A small wind turbine's generator has twelve of these poles on its rotor, so 36,000 are needed a year. Each sits in a flat-bottomed steel pocket 17.3 mm wide, in a rotor section 21 mm long. Its seat lies 34.6 mm from the axis, and the pocket's sides slant by 6 mm over the length. The stator around it has a bore of 40 mm radius and 36 slots. The pole may reach 39.3 mm from the axis, as a thin band goes over it. The blades start the rotor with only about 0.027 N m in a wind of 4 m/s, so the poles must hardly catch on the slots. The rotor turns at up to 1,500 rpm and brakes with 11 N m in all. The air inside is warm and may be damp.

So little starting torque makes the shape of the face the main question. Flux should rise and fall gently as a pole passes a slot. The face is therefore a crown of 16.5 mm radius, much rounder than the bore: the gap over its crest is 0.7 mm at both ends of the magnet and 0.8 mm halfway along, where it opens to 2.2 mm at the edges. The crown also twists by 10° over the length, one slot pitch, in step with the slanted sides. Together these should remove most of the catching.

Sintered NdFeB gives strong poles in this depth, 4.6 mm at the crown. The plan is 17 mm wide, 0.15 mm clear of the pocket each side. The seat is flat so that it can be ground, and nickel plating keeps out damp. Braking puts about 11 / 0.039 / 12 = 24 N on each magnet, under 0.1 MPa over its seat, which glue holds easily.

CAD program (CadQuery, mm):

```python
"""Magnet."""

import math

import cadquery as cq

STATOR_BORE_R = 40
STATOR_FRONT = -49
STATOR_BACK = -28
STACK = STATOR_BACK - STATOR_FRONT
SLOTS = 36
AIR_GAP = 0.7  # to the magnets
MAGNET_WIDTH = 17
MAGNET_CROWN = 16.5  # radius of its face: the gap opens toward its edges, which takes nine tenths off the cogging
GLUE_LINE = 0.1  # toughened epoxy, kept so thick by glass beads
MAGNET_SKEW = 6  # sides and crown are skewed by one slot pitch, against the rest
POCKET_FLOOR = 34.5  # from the axis


def magnet_outline():
    """The skewed plan of a magnet."""
    half, skew = MAGNET_WIDTH / 2, MAGNET_SKEW / 2
    return [
        (STATOR_FRONT, -half - skew),
        (STATOR_BACK, -half + skew),
        (STATOR_BACK, half + skew),
        (STATOR_FRONT, half - skew),
    ]


crown_centre = STATOR_BORE_R - AIR_GAP - MAGNET_CROWN  # from the axis
turn = math.radians(180 / SLOTS)
side, height = crown_centre * math.sin(turn), crown_centre * math.cos(turn)

crown = (
    cq.Workplane("YZ", origin=(STATOR_FRONT, -side, height))
    .circle(MAGNET_CROWN)
    .workplane(offset=STACK)
    .center(2 * side, 0)
    .circle(MAGNET_CROWN)
    .loft(ruled=True)
)

magnet = (
    cq.Workplane("XY", origin=(0, 0, POCKET_FLOOR + GLUE_LINE))
    .polyline(magnet_outline())
    .close()
    .extrude(MAGNET_CROWN)
    .intersect(crown)
)

result = magnet
```
